In a self-driving restaurant robot, each drive wheel sits on a sprung arm that rocks a few degrees about a fore-and-aft pivot. Please design the bracket that holds this pivot.

Datum is the top face of the drive plate, under the pivot's middle. The pivot axis lies 14 mm above it and takes an 8 mm pin. The plate has four 5.5 mm holes, 30 mm apart along the pivot and 16 mm across it. Two bush flanges on the arm face each other 62 mm apart, centred on the datum; leave about 1 mm of end play between them. The arm's floor starts 22 mm from the pivot on the wheel side. A round motor, 57 mm across, crosses above with its axis 34.5 mm over the pivot.

Driving puts 40 N along the pivot. With the robot heeled onto one wheel, one end is pressed down with 530 N and the other pulled up with 330 N. Floors get wet. We need 200 a year.

The bracket has to hold a short pin at both ends, low over a plate, so a U does it: laser cut from 3 mm S235, bent twice and zinc plated against wet floors.

It is 61 mm wide outside, which leaves the 1 mm of end play between the flanges. It is 32 mm long across the pivot, so its edge stays 6 mm short of the arm's floor. The cheeks end 12 mm above the pin's axis with rounded corners, well below the motor's flank.

The 40 N along the pivot can fall on one cheek. At 11 mm over the base that is 440 N mm on a 32 x 3 section, about 9 MPa. The 330 N pull acts 14 mm outside the screws; on the 21 mm of width left beside their holes it gives about 150 MPa, below the steel's 235.

The pin holes are 8.1 mm. The four 5.5 mm holes lie far enough inside the bends for M5 nuts to seat flat.

The part in CadQuery (millimetres):

```python
"""Swing fork."""

import cadquery as cq

CLEAR = {3: 3.4, 4: 4.5, 5: 5.5, 6: 6.6}  # clearance holes for M3 to M6
BUSH_FLANGE = (15, 1)
PLATE_Z0 = 34
PIVOT_Z = 48
SWING_HALF = 32
FORK_T, FORK_W, FORK_TOP, FORK_PLAY, FORK_HOLES = 3, 32, 12, 0.5, (30, 16)
PIN_HOLE = 8.1


def bent_channel(width, depth, height, thickness):
    """A sheet bent to a U, open at the top; the inside radius is one thickness."""
    outside = (
        cq.Workplane("XY")
        .box(width, depth, height, centered=(True, True, False))
        .edges("|Y and <Z")
        .fillet(2 * thickness)
    )
    inside = (
        cq.Workplane("XY", origin=(0, 0, thickness))
        .box(width - 2 * thickness, depth, height, centered=(True, True, False))
        .edges("|Y and <Z")
        .fillet(thickness)
    )
    return outside.cut(inside)


FORK_HALF, PIVOT_RISE = SWING_HALF - BUSH_FLANGE[1] - FORK_PLAY, PIVOT_Z - PLATE_Z0  # the fork stands between the bushes' flanges


def make_swing_fork():
    top = PIVOT_RISE + FORK_TOP
    fork = bent_channel(2 * FORK_HALF, FORK_W, top, FORK_T)
    fork = fork.faces(">Z").edges("|X").fillet(FORK_TOP)
    pivot = (
        cq.Workplane("YZ")
        .center(0, PIVOT_RISE)
        .circle(PIN_HOLE / 2)
        .extrude(FORK_HALF, both=True)
    )
    screws = (
        cq.Workplane("XY")
        .rarray(*FORK_HOLES, 2, 2)
        .circle(CLEAR[5] / 2)
        .extrude(FORK_T)
    )
    return fork.cut(pivot).cut(screws)


result = make_swing_fork()
```
